The slowly turning spindle of an underwater camera head passes from the sea into a dry housing. A bought rubber pressure seal, 32 × 52 × 7 mm, keeps the water out, but needs support from behind.

- Datum: a ledge in the aluminium housing, where its 52 mm bore narrows to 48 mm.
- The back of the seal lies 8 mm above that ledge.
- The spindle is 32 mm in diameter, stainless steel, and turns at 15°/s.
- The sea presses on the seal with 5 MPa.
- The rubber must not creep into the gap at the spindle.
- If the first seal leaks, water must still be stopped, both at the spindle and at the housing's bore.
- Six a year.

The sea pushes the seal back with 5 MPa × 1,319 mm² = 6.6 kN. A solid ring takes this on its whole face and hands it to the ledge, where the contact is narrow: 231 mm², or 29 MPa. Phosphor bronze bears that, and does not seize on the stainless spindle if they touch.

The bore is 32.2 mm, so the gap behind the rubber is only 0.1 mm. The outside is 51.95 mm and slides into the housing.

Two grooves make the second barrier. One in the bore, 3.2 mm wide with a floor of 39.5 mm, holds a rotary seal against the spindle. One outside, 3 mm wide and 2 mm deep, holds an O-ring against the housing. Both lie at mid-height, where at least 2.4 mm of metal remains above and below and 4.25 mm between their floors. Every face is round, so the ring is turned.

CAD program (FreeCAD, mm):

```python
"""Backing ring. Stands on the ledge of its housing with 29 MPa. The groove outside takes an O-ring, the one inside a rotary seal (ISO 7425-2)."""

import FreeCAD as App
import Part
from FreeCAD import Vector

GLAND_DEPTH = 2
GLAND_WIDTH = 3
SLIP = 0.05
LEAD = 0.5  # lead-in chamfer
SHAFT_SEAL = dict(over=7.5, width=3.2)  # ISO 7425-2 groove, over the shaft's size; this ring's bore comes from HEAD_SEAL's gap instead
SPINDLE = dict(collar=32)
HEAD_SEAL = dict(d=52, backing=8, gap=0.2)


def turned(*corners):
    """Revolves corners (diameter, z) about z."""
    points = [Vector(d / 2, 0, z) for d, z in corners]
    section = Part.Face(Part.makePolygon(points + points[:1]))
    return section.revolve(Vector(0, 0, 0), Vector(0, 0, 1), 360)


s, middle = HEAD_SEAL, HEAD_SEAL["backing"] / 2
d, land = s["d"] - SLIP, SPINDLE["collar"] + s["gap"]


def groove(mouth, floor, width):
    return (mouth, middle - width / 2), (floor, middle - width / 2), (floor, middle + width / 2), (mouth, middle + width / 2)


result = turned((land, 0), (d - 2 * LEAD, 0), (d, LEAD), *groove(d, s["d"] - 2 * GLAND_DEPTH, GLAND_WIDTH),
                (d, s["backing"] - LEAD), (d - 2 * LEAD, s["backing"]),
                (land, s["backing"]), *groove(land, SPINDLE["collar"] + SHAFT_SEAL["over"], -SHAFT_SEAL["width"]))
Part.show(result)
```
